Sixteen M6 screw heads lie round the end of a robot arm's link and need a cover that keeps sanding dust out and comes off by hand for service. They are sunk in the floor of a rebate 156 mm across, 16.8 mm wide and 2 mm deep, which is open on one side toward a 1 mm gap; beyond the gap the next housing turns past, and the link's skin is 160 mm across. The cover should lie flush, leave no ledge to catch a finger or sleeve, and never touch the turning side. There are two per arm, one pale and one dark, so 600 a year.

A closed rubber ring needs no clip or screw of its own and can be peeled back with a thumb. It is moulded in EPDM, which stands weather and cleaning water, in one two-part mould for both colours.

The section is a plain rectangle, 2 mm thick, so that it fills the rebate up to the skin. Its free bore is 153 mm on a 156 mm floor. A bore of 155.2 mm would be easier still to lift, but its half per cent of stretch is too little to keep the band seated. That is 0.8 mm on the diameter, while an ordinary moulding tolerance on this bore is about 1.3 mm either way, and at 30 K of warming the rubber outgrows the aluminium link by another 0.6 mm. Of the 3 mm of stretch that I give it, 1.1 mm is left at worst, and at 2% the band still lifts by hand.

I make it 17.2 mm wide, 0.4 mm more than the rebate. It draws in to 17.0 mm as it stretches, and the 0.2 mm that is left over stands into the gap and narrows it from 1 to about 0.8 mm, which leaves less room for grit and still clears the turning housing. The rebate's step keeps the band from walking off on one side. On the other only its grip on the floor may hold it, because the neighbouring housing turns and would stop it by rubbing; a loose band could walk that far.

CAD program (CadQuery, mm):

```python
"""Large band."""

import cadquery as cq

SEAM = 1  # between two links; the stretched band narrows it to about 0.8
BAND_STRETCH = 1.5  # on the radius; moulding tolerance and warming can take 0.95 of it


class Size:
    """One size of joint, as far as its band needs it. z runs from the seam toward the turning housing."""

    def __init__(s, skin, band, link_m, link_edge):
        s.skin, s.band = skin, band
        s.link_z = -SEAM - link_edge - 1.2 * link_m


LARGE = Size(skin=160, band=2, link_m=6, link_edge=1.2)


def band_width(s):
    return -2 * (s.link_z + SEAM)


def make_band(s):
    """Rubber, drawn at its free size; it is stretched into the rebate over a link's radial screws, and only its grip may keep it off the turning housing."""
    outer = s.skin / 2 - BAND_STRETCH
    low, high = -SEAM - band_width(s), -SEAM + 0.4
    return (
        cq.Workplane("XY", origin=(0, 0, low))
        .circle(outer)
        .circle(outer - s.band)
        .extrude(high - low)
    )


result = make_band(LARGE)
```
